A wiring room at the tip of a drone's arm needs a removable cover against rain and sun. The room opens in a flat end face, 88 mm wide and 80 high with 12 mm corners; the opening is 72 × 64 mm with 8 mm corners, both centred on the arm's axis. Foam 3 mm thick is glued round the face and should be squeezed to 2 mm. M3 screws enter from both sides, 8 mm behind the face and 27.5 mm above and below the axis; their tips stop 29 mm from the middle. Plugs inside stand out 17 mm from the face. Finned housings, 116 mm across and 46 high, flank the room. The yearly need is 400.

ASA keeps its strength and colour in sunlight, and a moulding gives the thin shell, its lips and its draft in one shot.

The cap is 18 mm deep with a 2.5 mm wall. With the 2 mm of foam that leaves 17.5 mm inside, 0.5 mm clear of the plugs. Its rim is closed all round, so the foam seals on an unbroken edge. Two ears, 114 mm across, carry on the line of the housings; they are hollow to keep the walls even, and their pockets lie outside the rim.

Four corner lips, 4 mm thick, reach 13 mm into the room, and the screws' tips peg them. The 3.4 mm holes sit 0.15 mm nearer the rim than the screws. The foam pushes the cap out against the screws, and this offset keeps the gap at 2 mm. The holes are drilled in a jig afterwards, which saves slides in the mould. Walls have 1 degree of draft; the lips, and the side of each pocket next to the rim, have half of that.

The model, in CadQuery:

```python
"""Pod cap."""

import cadquery as cq

CLEAR = {3: 3.4, 4: 4.5, 5: 5.5, 6: 6.6, 8: 9, 10: 11}
DRAFT = 1  # of moulded walls; half of it on the lips, and on the partitions' faces toward the ears
BLOCK_OUT = 52
BLOCK_W = 88
BLOCK_H = 80
BLOCK_ROUND = 12
ROOM_W = 72
ROOM_H = 64
ROOM_ROUND = 8
GASKET_GAP = 2
CAP_L, CAP_EAR_W, CAP_EAR_H, CAP_EAR_BEVEL, CAP_WALL = 18, 114, 44, 6, 2.5
CAP_PARTITION = 2  # walls the room off from the hollow ears
CAP_LIP, CAP_LIP_T, CAP_PEG_PLAY = 15, 4, 0.15  # the screws are tapped in the block, and their tips peg the cap's lips
CAP_SCREW = (44, 27.5)
CAP_SCREWS = [(CAP_SCREW[0], y * CAP_SCREW[1]) for y in (1, -1)]
CAP_IN = BLOCK_OUT + GASKET_GAP


def rounded_rect(width, height, radius):
    return cq.Sketch().rect(width, height).vertices().fillet(radius).reset()


def cap_ears(inset):
    return (
        cq.Workplane("XY")
        .rect(CAP_EAR_W - 2 * inset, CAP_EAR_H - 2 * inset)
        .extrude(CAP_L - inset, taper=DRAFT)
        .faces("<X or >X")
        .edges("not <Z")
        .chamfer(CAP_EAR_BEVEL - inset / 2)
    )


def cap_body():
    block = (
        cq.Workplane("XY")
        .placeSketch(rounded_rect(BLOCK_W, BLOCK_H, BLOCK_ROUND))
        .extrude(CAP_L, taper=DRAFT)
    )
    return cap_ears(0).union(block)


def cap_hollows():
    """The room within a rim that is closed all round, and a blind pocket in each ear."""
    partitions = (
        cq.Workplane("XY")
        .rect(BLOCK_W - 2 * (CAP_WALL - CAP_PARTITION), BLOCK_H)
        .extrude(CAP_L, taper=-DRAFT / 2)
    )
    room = (
        cq.Workplane("XY")
        .placeSketch(rounded_rect(BLOCK_W - 2 * CAP_WALL, BLOCK_H - 2 * CAP_WALL, BLOCK_ROUND - CAP_WALL))
        .extrude(CAP_L - CAP_WALL, taper=DRAFT)
    )
    return cap_ears(CAP_WALL).cut(partitions).union(room)


CAP_PEG_Z = CAP_SCREW[0] - CAP_IN + CAP_PEG_PLAY


def cap_lips():
    """Four corner lips enter the block."""
    x, y = ROOM_W / 2, ROOM_H / 2
    reach = 1.5 * ROOM_ROUND
    return (
        cq.Workplane("XY", origin=(0, 0, CAP_L - CAP_WALL))
        .moveTo(x - CAP_LIP_T, y - reach)
        .lineTo(x, y - reach)
        .lineTo(x, y - ROOM_ROUND)
        .tangentArcPoint((x - ROOM_ROUND, y), relative=False)
        .lineTo(x - reach, y)
        .lineTo(x - reach, y - CAP_LIP_T)
        .lineTo(x - ROOM_ROUND, y - CAP_LIP_T)
        .tangentArcPoint((x - CAP_LIP_T, y - ROOM_ROUND), relative=False)
        .close()
        .extrude(CAP_WALL - CAP_L - CAP_LIP, taper=DRAFT / 2)
        .mirror("YZ", union=True)
        .mirror("XZ", union=True)
    )


def pod_cap_moulding():
    """z runs outward from its rim, x across the arm."""
    return cap_body().cut(cap_hollows()).union(cap_lips())


pegs = (
    cq.Workplane("YZ")
    .pushPoints([(y, CAP_PEG_Z) for _, y in CAP_SCREWS])
    .circle(CLEAR[3] / 2)
    .extrude(ROOM_W / 2, both=True)
)

result = pod_cap_moulding().cut(pegs)
```
